Two trays on top of a camera drone each carry a 0.6 kg battery pack, held by 25 mm wide straps that wrap across it; packs of different widths must fit. With the hub's axis as origin and x running outward along the tray, four posts with M3 threads support it from below at (8.4, ±33) and (95.3, ±22.5) mm. At full thrust the pack presses with 12 N, the tray works outdoors and should weigh little, and production is 2,000 a year.

With 12 N spread over four posts and no threads to hold, this part doesn't need metal. I take 2 mm phenolic laminate, which is light and doesn't corrode. Holes and outline are drilled and routed from sheet in one set-up, with no tooling.

Four slots of 32 × 3 mm run along the tray, 14 mm apart, so a 25 mm strap can use an inner or an outer pair to suit the pack. They sit at x = 68 mm, where the outline is still about 74 mm wide, as it is at the inner posts.

Toward the hub the plate has less to do. Two three-cornered windows and a notch in the inner edge take weight out and leave strips leading to the inner posts. Each post gets a 3.4 mm screw hole in a corner of 4 mm radius.

The model, in CadQuery:

```python
"""Battery tray."""

from math import acos, atan2, cos, hypot, sin
import cadquery as cq

PLATE_T = 2  # thickness of the sheet
SCREW_HOLE = 3.4
PAD_R = 4
TRAY_IN, TRAY_OUT = (8.4, 33), (95.3, 22.5)  # standoffs
TRAY_SHOULDER, TRAY_NOTCH = (66, 17, 20), (22, 0, -12)  # centre and radius
TRAY_WINDOW = [(14, 31, 2), (44, 31, 3), (44, 6, 3)]
STRAP_SLOT, STRAP_AT, STRAP_STEP, STRAP_SLOTS = (32, 3), 68, 14, 4  # for the battery straps


def belt(*wheels):
    """The outline of a belt led anticlockwise round circles (x, y, radius); a negative radius is a hollow."""
    runs = []
    for (ax, ay, ra), (bx, by, rb) in zip(wheels, wheels[1:] + wheels[:1]):
        angle = atan2(by - ay, bx - ax) - acos((ra - rb) / hypot(bx - ax, by - ay))
        ox, oy = cos(angle), sin(angle)
        runs.append(((ax + ox * ra, ay + oy * ra), (bx + ox * rb, by + oy * rb)))
    path = cq.Workplane("XY").moveTo(*runs[0][0])
    for (_, end), (start, _) in zip(runs, runs[1:] + runs[:1]):
        path = path.lineTo(*end).tangentArcPoint(start, relative=False)
    return path.close()


def both_sides(points):
    """Points (x, y, radius) listed anticlockwise above the x axis, and their mirror images below it."""
    return [*points, *[(x, -y, radius) for x, y, radius in points[::-1] if y]]


TRAY_FEET = [(x, side * y) for x, y in (TRAY_IN, TRAY_OUT) for side in (-1, 1)]

outline = belt(*both_sides([(*TRAY_OUT, PAD_R), TRAY_SHOULDER, (*TRAY_IN, PAD_R), TRAY_NOTCH]))

window = cq.Workplane("XY").polyline([(x, y) for x, y, _ in TRAY_WINDOW]).close().extrude(PLATE_T)
for x, y, radius in TRAY_WINDOW:
    window = window.edges(cq.selectors.NearestToPointSelector((x, y, PLATE_T / 2))).fillet(radius)

tray = (
    outline.extrude(PLATE_T)
    .cut(window)
    .cut(window.mirror("XZ"))
    .faces(">Z")
    .workplane(origin=(STRAP_AT, 0, 0))
    .rarray(1, STRAP_STEP, 1, STRAP_SLOTS)
    .slot2D(*STRAP_SLOT)
    .cutThruAll()
    .faces(">Z")
    .workplane(origin=(0, 0, 0))
    .pushPoints(TRAY_FEET)
    .hole(SCREW_HOLE)
)

result = tray
```
